- Second gear of a toy's gearbox: takes the motor's drive through a right angle and passes it to a 48-tooth wheel at 4.8:1.
- Idles at 2,330 rpm on a round steel journal, 1.8 mm in diameter. No grease.
- z = 0 is the thrust face at one end of the journal; the other is at z = 5.45.
- The motor's axis crosses at z = 3.05. Its pinion has six teeth, module 0.4, tip radius 1.72 mm, and lies 5.4 to 8.0 mm from the journal's axis. Ratio 6:1.
- The 48-tooth wheel: module 0.4, profile shift −0.4, z = 2.75 to 4.35, axis 11.6 mm away.
- A fixed rib ends at z = 0.1, between 5.6 and 9.4 mm radius. It should limit tilt without rubbing.
- Torque up to 0.38 N mm. Quantity: 200,000 a year.

Two meshes on one idler make this a crown wheel and a pinion in one piece. Acetal suits it, because it runs dry on steel at over 2,000 rpm.

The crown has 36 teeth, 0.85 mm high, on a 15.6 mm disc. They stand between 7.0 and 7.7 mm radius, where the motor's pinion covers them fully, and are wider at the foot toward the rim. The disc's back is stepped 0.2 mm away from the hub's thrust face, which leaves at least 0.1 mm to the rib, or 0.05 mm when the output shaft's own end play is taken up: it stays free in normal running and is caught when it tilts.

The pinion has 10 teeth at module 0.4, shifted by +0.4 to match its wheel at 11.6 mm. Its root leaves 0.59 mm of wall over the 1.9 mm bore, so the bore's lead-ins are only 0.15 mm.

At 5.3 mm long the gear has 0.15 mm of end play. Parting and gate are on the disc's rim, behind the crown teeth.

CAD program (build123d, mm):

```python
"""Red gear. A crown wheel for the motor's pinion, with a pinion of its own; it idles on the round part of the output shaft.
Here z = 0 is the hub's end, which is drawn 0.05 mm clear of the brief's thrust face, within the end play."""

from math import acos, cos, degrees, pi, radians, sin, tan
from build123d import *

FINE_PLAY = 0.1  # running clearance in the gearbox
LEAD = 0.3  # lead-in chamfers
FINE_MODULE = 0.4
CROWN_TEETH = 36
RED_TEETH = 10
FINE_SHIFT = 0.4
CROWN_ROOT = 1.8  # from the motor's axis
CROWN_H = 0.85
RED_JOURNAL = 1.8  # the round part of the output shaft
MOTOR_Y = -6.4
RED_Y = -9.4
RED_BACK = 0.2
WHITE_Y = -4
SUBTRACT = Mode.SUBTRACT


def polar(r, angle, about=(0, 0)):
    return about[0] + r * cos(radians(angle)), about[1] + r * sin(radians(angle))


def level(z):
    return Plane.XY.offset(z)


def shape(*points):
    with BuildSketch() as sketch:
        Polygon(*points, align=None)
    return sketch.sketch


def disc(r, at=(0, 0)):
    with BuildSketch() as sketch:
        with Locations(at):
            Circle(r)
    return sketch.sketch


def gear(module, teeth, shift=0.0, addendum=1.0, dedendum=1.25, thinned=0.12):
    """Involute teeth of 20 degrees, thinned by so many modules for backlash; one tooth points along x."""
    involute = lambda angle: tan(angle) - angle
    pressure, pitch = radians(20), module * teeth / 2
    base, tip, root = pitch * cos(pressure), pitch + module * (addendum + shift), pitch - module * (dedendum - shift)
    thick = module * (pi / 2 + 2 * shift * tan(pressure) - thinned)
    half = lambda r: degrees(thick / 2 / pitch + involute(pressure) - involute(acos(min(base / r, 1))))
    start = max(base, root)
    with BuildSketch() as sketch:
        with BuildLine():
            for k in range(teeth):
                a, step = 360 * k / teeth, 360 / teeth
                for way in (-1, 1):
                    ThreePointArc(*(polar(r, a + way * half(r)) for r in (start, (start + tip) / 2, tip)))
                    if root < start:
                        Line(polar(root, a + way * half(start)), polar(start, a + way * half(start)))
                ThreePointArc(polar(tip, a - half(tip)), polar(tip, a), polar(tip, a + half(tip)))
                ThreePointArc(polar(root, a + half(start)), polar(root, a + step / 2), polar(root, a + step - half(start)))
        make_face()
    return sketch.sketch


def turned(*points):
    """A solid of revolution about z through (radius, z) points."""
    with BuildPart() as solid:
        revolve(Plane.XZ * shape(*points), Axis.Z)
    return solid.part


def fine_pinion(teeth):
    return gear(FINE_MODULE, teeth, FINE_SHIFT, 0.9, 1.55, 0.05)


def fine_bore(shaft, length):
    """A running bore whose lead-ins are small, to leave a thin pinion its wall and the gear a long land."""
    r, lead = (shaft + FINE_PLAY) / 2, LEAD / 2
    return turned((0, 0), (r + lead, 0), (r, lead), (r, length - lead), (r + lead, length), (0, length))


CROWN_FACE = MOTOR_Y - CROWN_ROOT - RED_Y  # the red gear's disc, on which its crown teeth stand

length = WHITE_Y - FINE_PLAY - RED_Y
with BuildPart() as tooth:
    for r, foot, top in ((7, 0.32, 0.1), (7.7, 0.48, 0.07)):
        with BuildSketch(Plane.YZ.offset(r)):
            Polygon((-foot, CROWN_FACE), (foot, CROWN_FACE), (top, CROWN_FACE + CROWN_H), (-top, CROWN_FACE + CROWN_H), align=None)
    loft(ruled=True)
with BuildPart() as red:
    extrude(level(RED_BACK) * disc(7.8), CROWN_FACE - RED_BACK)
    extrude(disc(2.2), RED_BACK)
    with PolarLocations(0, CROWN_TEETH):
        add(tooth.part)
    extrude(level(CROWN_FACE) * fine_pinion(RED_TEETH), length - CROWN_FACE)
    add(fine_bore(RED_JOURNAL, length), mode=SUBTRACT)

result = red.part
```
